A pool robot's lid, about half a kilo, should open with one finger that first frees it and then lifts it. The latch sits in the lid's front edge, in a recess 88 mm wide, and turns on two 3 mm steel pins that enter 8 mm from lugs 36 mm either side of the middle. Taking the pins' axis as datum, the fixed catch to hook under has its front edge 1.2 mm forward and its underside 15.3 mm below. A coil spring, 7 mm inside and 17 mm long as fitted, stands 14 mm behind on a seat 17.3 mm below and pushes up with about 4 N. Above it the lid has a stop, 4.2 mm over the axis. The lid's own edge faces the key from behind, 4.4 mm behind the axis and up to 7.1 mm over it. Wet, chlorinated, sunny; 60,000 a year.

If the finger's lift itself turns the latch, one movement does both jobs. So the key's lip hangs in front of the axis and the hook below it. Lifting the lip swings the hook forward.

The hook bites 2.2 mm under the catch with 0.3 mm of play. Turning by 12° moves its tip 16 x sin 12° = 3.3 mm, which clears the catch by 1.1 mm. There the key's rear edge meets the lid's edge and the turn ends, so the finger now lifts the lid. An arm to the rear lies on the spring, with a peg that centres the coil, and its end rests against the lid's stop when shut.

Acetal slides on steel pins without grease and doesn't rust or swell. Plain acetal chalks and cracks in the sun, so the grade must be UV-stabilised. The key is 86 mm wide, so a finger finds it anywhere. All profiles run along the axis: the mould parts on the middle plane and draws both ways, and the pin holes, 3.3 mm wide, come out of the same draw.

The part in CadQuery (millimetres):

```python
"""Latch. A finger under the key's lip swings the hook forward, and then lifts the lid by it.
Drawn where it sits in the robot: the front is -x, up is +z, and the pins' axis runs along y at x = -89.5, z = 273.3."""

import math
import cadquery as cq

WALL = 2.5
COVE = WALL / 2
DRAFT = 0.7
FIT_DRAFT = 0.55
LATCH_PIVOT, LATCH_HALF, LATCH_FRONT, LATCH_REAR = (-89.5, 273.3), 43, -104, -86.52
CATCH, HOOK_HALF, HOOK_BITE = (-90.7, 258), 6, 2.2  # front edge and underside of the fixed catch
LATCH_SPRING_X, LATCH_SEAT_Z, LATCH_SPRING_L, LATCH_STOP_Z, HINGE_PIN = -75.5, 256, 17, 277.5, (3, 12)


def lean(z0, z1, draft=DRAFT):
    return abs(z1 - z0) * math.tan(math.radians(draft))


def inset(points, by):
    """The polygon with every side moved inward."""
    area = sum(a[0] * b[1] - a[1] * b[0] for a, b in zip(points, points[1:] + points[:1]))
    moved = []
    for a, b, c in zip(points[-1:] + points, points, points[1:] + points[:1]):
        u, v = (cq.Vector(*b) - cq.Vector(*a)).normalized(), (cq.Vector(*c) - cq.Vector(*b)).normalized()
        step = cq.Vector(-u.y - v.y, u.x + v.x) * (math.copysign(1, area) * by / (1 + u.dot(v)))
        moved.append((b[0] + step.x, b[1] + step.y))
    return moved


def across(points, half, draft=FIT_DRAFT):
    """A profile in (x, z), drawn out along y."""
    return (
        cq.Workplane("XZ")
        .polyline(points).close()
        .workplane(offset=-half)
        .polyline(inset(points, lean(0, half, draft))).close()
        .loft(ruled=True)
    )


def pin_y(x, z, y0, y1, d, draft=DRAFT):
    way = cq.Vector(0, math.copysign(1, y1 - y0), 0)
    return cq.Workplane(obj=cq.Solid.makeCone(d / 2, d / 2 - lean(y0, y1, draft), abs(y1 - y0), cq.Vector(x, y0, z), way))


(x, z), (catch_x, catch_z), tail, seat = LATCH_PIVOT, CATCH, LATCH_SPRING_X, LATCH_SEAT_Z + LATCH_SPRING_L
key = [(LATCH_REAR, 280.4), (LATCH_FRONT + 1, 278.2), (LATCH_FRONT - 1.5, 276), (LATCH_FRONT - 4, 268), (LATCH_FRONT - 1.2, 268), (LATCH_FRONT + 1.4, 275.2), (LATCH_REAR, 277.4)]
hook = [(x - 1.7, z), (catch_x - 3.2, catch_z + 3), (catch_x - 3.2, catch_z - 4.7), (catch_x - 0.5, catch_z - 4.7), (catch_x + HOOK_BITE, catch_z - 1.1), (catch_x + HOOK_BITE, catch_z - 0.3),
        (catch_x - 0.3, catch_z - 0.3), (catch_x - 0.3, catch_z + 3.5), (x + 1.2, z)]
arm = [(x + 2, seat), (tail + 4.2, seat), (tail + 4.2, LATCH_STOP_Z), (tail + 1.8, LATCH_STOP_Z), (tail + 1.2, seat + 2.7), (x + 2, seat + 2.7)]
peg = [(tail - 2.4, seat + 1), (tail - 2.4, seat - 1.5), (tail - 1.2, seat - 4), (tail + 1.2, seat - 4), (tail + 2.4, seat - 1.5), (tail + 2.4, seat + 1)]
front, rear = (x - 2.6, z + 2.8), (x + 1.8, z + 3.4)    # middles of the round sides of the neck between barrel and key

latch = across(key, LATCH_HALF)
for points, half in ((hook, HOOK_HALF), (arm, 5), (peg, 2)):
    latch = latch.union(across(points, half))
neck = cq.Workplane().box(rear[0] - front[0], 35.6, 278 - z, centered=False).translate((front[0], 0, z))
latch = latch.union(pin_y(x, z, 0, 35.6, 7.2, FIT_DRAFT)).union(neck)
for side in (front, rear):
    latch = latch.cut(pin_y(*side, 0, LATCH_HALF, 1.2, -FIT_DRAFT))

# the inside corner under the key's lip
lip = (LATCH_FRONT + 1.4, LATCH_HALF / 2, 275.2)
latch = latch.edges(cq.selectors.NearestToPointSelector(lip)).fillet(COVE)

latch = (
    latch
    .cut(pin_y(x, z, 36, 39.8 - HINGE_PIN[1], HINGE_PIN[0] + 0.3))
    .cut(pin_y(x, z, 30, 0, 2.8))
    .mirror("XZ", union=True)
)

result = latch
```
